- Ties together the two tubular hoops that guard the top of an underwater vehicle's bow, so that a knock on one is shared by both.
- Neighbours: two parallel tubes, 42 mm outside, 140 mm between centres, lying at the same height. The tubes are aluminium.
- Rungs sit at the middle of the hoops and 340 and 680 mm to each side of it.
- Load: a foot or a snagged rope, 1 kN down at mid-length.
- Seawater, and rough handling on deck.
- 50 a year.

The tubes leave 140 - 42 = 98 mm between their faces, so that is the length. A piece of tube would need its ends coped to fit. A flat plate lying at the height of the tubes' centres meets them with square ends, and a fillet weld covers the 0.4 mm gap at its upper and lower edges.

I cut it from 8 mm 6061-T6 by laser, which welds to the hoops without mixing metals in the sea. It is 40 mm wide. Taken as simply supported, 1 kN at mid-length gives 1,000 x 98 / 4 over 40 x 8² / 6, or 57 MPa. That is about half of what 6061 still yields at beside a weld. There are no holes and no bends, so the blank is the finished part before welding and paint.

The model, in CadQuery:

```python
"""Hoop rung."""

import cadquery as cq

HOOPS = (1380, 1520)
HOOP_D = 42

rung = cq.Workplane("XY").box(HOOPS[1] - HOOPS[0] - HOOP_D, 40, 8)

result = rung
```
